A folding drone arm turns on a fixed plastic post. This part keeps the arm on the post, also while the body is open for assembly, and is the face that the arm's top slides on.

Datum: the post's axis, with z 0 at that sliding face. The post is 4.9 mm across there and ends at z 1.55, with two flats 4.2 mm apart from z 0 up. It has a pilot hole for a 1.7 mm screw. The body's top later comes down over this part, with a recess 10.4 mm across up to z 1.25 and a 7.4 mm bore above it. A cap rests on this part at z 2.75.

The arm swings 117° by hand and is sprung upward with 14 N. A hard landing presses 43 N on one edge of the face. Two go in each drone, so 200,000 a year.

The screw alone would hold the arm, but the arm's rubbing could turn a plain washer and loosen it. So the socket copies the post's two flats, with 0.1 mm of play, and the part cannot turn.

It is ABS, injection moulded. The flange is 10.2 mm across, nearly all that the recess allows, because a wider face gives the tipping arm a longer lever and so a smaller force. At 1.2 mm thick it is highly stressed by 43 N on one edge. It leaves only 0.05 mm to the recess's ceiling, so the body's top soon backs it. That needs a drop test.

A 7.3 mm hub fits the bore above and steadies the post's tip. Its floor is 1.2 mm thick, rests on the post at z 1.55 and takes the screw's head. A chamfer at the socket's mouth leads it onto the post.

The part in CadQuery (millimetres):

```python
"""Pivot retainer. Keeps a front arm, its cam and its spring on the post while the body is open. Its flange is the arm's thrust face."""

import math
import cadquery as cq

WALL = 1.2
DRAFT = 1.0  # walls, degrees
PIN_DRAFT = 0.5  # posts, ribs and cored holes, degrees
SMALL_SCREW, LARGE_SCREW = 1.4, 1.7  # thread-forming screws
CLEAR = {SMALL_SCREW: 1.6, LARGE_SCREW: 1.9}
ARM_HEIGHT = 11
POST_D = 5.1
POST_FLATS = 4.2
SEAT_Z = -0.8
POST_TOP = 12.6  # like SEAT_Z and THRUST_Z, from the underside of the motor pod at the arm's outer end; the part's own z 0 lies at THRUST_Z
THRUST_Z = ARM_HEIGHT + 0.05
RETAINER_D = 10.2
RETAINER_HUB = 7.3


def peg(d, height, draft=PIN_DRAFT):
    """A post or core pin, d across at z 0 and narrowing upward by the draft."""
    top = d / 2 - math.tan(math.radians(draft)) * height
    return cq.Workplane(obj=cq.Solid.makeCone(d / 2, top, height))


def post_across(z):
    """A pivot post's diameter at a height of its arm."""
    return POST_D - 2 * (z - SEAT_Z) * math.tan(math.radians(PIN_DRAFT))


floor = POST_TOP - THRUST_Z
socket = (
    cq.Workplane("XY")
    .circle(post_across(THRUST_Z) / 2 + 0.05)
    .extrude(floor)
    .intersect(cq.Workplane("XY").box(POST_FLATS + 0.1, POST_D + 1, floor, centered=(True, True, False)))
)

retainer = (
    peg(RETAINER_HUB, floor + WALL)
    .edges(">Z")
    .chamfer(0.4)
    .union(peg(RETAINER_D, WALL, draft=DRAFT))
    .cut(socket)
    .cut(peg(POST_D + 0.4, 0.35, draft=45))
    .cut(cq.Workplane("XY").circle(CLEAR[LARGE_SCREW] / 2).extrude(floor + WALL))
)

result = retainer
```
